A control horn's stem passes through a foam flap, and this part holds it on the far side. Datum: y aft from the hinge line, x along it from the stem's middle, in mm.

- Stem: 3 x 6, from y 9.5 to 15.5.
- Flat in the foam: x ±3.3, y 6.2 to 19.3.
- Foam between the horn's base and this part: 7.6 in the ailerons, 4.6 in the elevator. The stem is 10.5 long from the base.
- The pushrod pulls with up to 10 N (the servo's 0.13 N m on its 13 arm), 13 beyond the base, in either direction.
- Outdoors, dry.
- Three on each aircraft, so 30,000 a year.

The rod's pull tries to rock the horn in soft foam. The elevator's thinner foam is the worse case: at 10 N x 13 / 4.6 this part has to hold the stem with about 28 N, against 17 N in the ailerons, and a bare bond between stem and foam would work loose.

A small plate spreads this over the foam: 6 x 12 and 1 thick, with 1 mm corners. Its slot is 3.2 x 6.2, which leaves 0.1 for cement all round. The sides beside the slot are 1.4 wide and the ends 2.9, longer in the direction of the pull. Pressed against the stem's 3 mm edge, the plate sees about 9.4 MPa, which PA6 bears easily.

The foam is nearer its limit. If the plate held the elevator's stem alone, the 51 mm² of foam under it would carry about 0.55 MPa in shear, roughly what EPP of 45 g/L tears at. The horn's cemented base and stem share the load, but how much they take is open: pull an elevator's horn with 10 N both ways before the mould is ordered.

PA6 is tough at this thickness. Injection moulding makes the plate flat, in many cavities at once. One size fits both foam depths, as the stem simply stands out further on the elevator.

CAD program (build123d, mm):

```python
"""Horn retainer."""

from build123d import *

GLUE = 0.1  # bond line
HORN_ROOT = 3
HORN_BASE = (6.5, 18.5)
HORN_WIDE = 6
HORN_STEM = (9.5, 15.5)


def polygon(points, plane=Plane.XY, radius=0):
    """A sketch through corner points, with rounded corners if a radius is given."""
    with BuildSketch(plane) as sketch:
        Polygon(*points, align=None)
        if radius:
            fillet(sketch.vertices(), radius)
    return sketch.sketch


def rectangle(u0, u1, v0, v1, plane=Plane.XY, radius=0):
    return polygon([(u0, v0), (u1, v0), (u1, v1), (u0, v1)], plane, radius)


def horn_slot(x, frame):
    return rectangle(x - HORN_ROOT / 2 - GLUE, x + HORN_ROOT / 2 + GLUE, HORN_STEM[0] - GLUE, HORN_STEM[1] + GLUE, Plane(frame).offset(-0.5))


with BuildPart() as retainer:
    extrude(rectangle(-HORN_WIDE / 2, HORN_WIDE / 2, *HORN_BASE, radius=1), 1)
    extrude(horn_slot(0, Location()), 2, mode=Mode.SUBTRACT)

result = retainer.part
```
